The controller and power converter of a subsea robot live in a sealed, oil-filled canister with a small gas cushion. Design its body; the two end caps exist.

- Caps: a spigot of 82.9 mm, 11 mm long, with an O-ring that stands out to 84.2 mm before fitting. Each cap has four M5 screws on a 93 mm circle, which reach 13 mm into the body.
- Inside: a tray 213.6 mm long and 62 wide, held between slots 3 mm deep in the two spigots, with 0.4 mm of end play.
- Room: nothing beyond 53 mm from the axis, because a stop collar sits alongside.
- 7 bar from outside at 70 m.
- 20 W of heat must get out through the wall and one cap.
- Sea water. Four a year.

Pressure hardly matters here: 0.7 MPa × 52/11 gives 3.3 MPa in the wall. The cap screws decide the thickness. An 11 mm wall, from 104 mm outside to 82 inside, leaves 3 mm of metal outside each M5 thread and 2.5 mm between the thread and the seal's seat. It stays inside the 53 mm limit.

It is turned from 6061-T6, which conducts the heat well, and anodised. The length is 230 mm: less two 11 mm spigots, plus their 3 mm slots, that gives the tray its 0.4 mm of play.

Each end has a seat of 83 mm, 12 mm deep, for the O-ring. A 20° lead-in, 2.5 mm long, opens it to 84.8 mm. That is wider than the free O-ring, so the ring is pressed in without being cut on the edge. The threads are 15 mm deep.

The model, in CadQuery:

```python
"""Canister tube."""

from math import radians, tan
import cadquery as cq

CAN_D = 104
CAN_WALL = 11
CAN_LONG = 230
CAN_PCD = 93
CAN_SEAT_D = 83
CAN_LEAD_IN = (2.5, 20)
CAP_SPIGOT = 11
G_EIGHTH = 9.73  # ISO 228 G1/8
PITCH = {3: 0.5, 4: 0.7, 5: 0.8, 6: 1, 8: 1.25, G_EIGHTH: 0.907, 10: 1.5, 12: 1.75, 16: 2, 20: 1.5, 24: 1.5}  # M20 and M24 are the fine threads of glands
TAP_DRILL = {3: 2.5, 4: 3.3, 5: 4.2, 6: 5, 8: 6.8, G_EIGHTH: 8.8, 10: 8.5, 12: 10.2, 16: 14, 20: 18.5, 24: 22.5}


def tapped(places, d, depth, pilot=None):
    """A thread, and its pilot hole, which goes three pitches further unless its depth is given."""
    return places.cutEach(
        lambda loc: cq.Solid.makeCylinder(d / 2, depth, dir=cq.Vector(0, 0, -1))
        .fuse(cq.Solid.makeCylinder(TAP_DRILL[d] / 2, pilot or depth + 3 * PITCH[d], dir=cq.Vector(0, 0, -1)))
        .moved(loc)
    )


bore_r = CAN_D / 2 - CAN_WALL
seat_r = CAN_SEAT_D / 2
mouth_r = seat_r + CAN_LEAD_IN[0] * tan(radians(CAN_LEAD_IN[1]))
seat_depth = CAP_SPIGOT + 1

tube = (
    cq.Workplane("XZ")
    .polyline([
        (CAN_D / 2, 0),
        (CAN_D / 2, CAN_LONG),
        (mouth_r, CAN_LONG),
        (seat_r, CAN_LONG - CAN_LEAD_IN[0]),
        (seat_r, CAN_LONG - seat_depth),
        (bore_r, CAN_LONG - seat_depth),
        (bore_r, seat_depth),
        (seat_r, seat_depth),
        (seat_r, CAN_LEAD_IN[0]),
        (mouth_r, 0),
    ])
    .close()
    .revolve(360, (0, 0), (0, 1))
)
for end in (">Z", "<Z"):
    tube = tapped(tube.faces(end).workplane(origin=(0, 0, 0)).polarArray(CAN_PCD / 2, 0, 360, 4), 5, 15)

result = tube
```
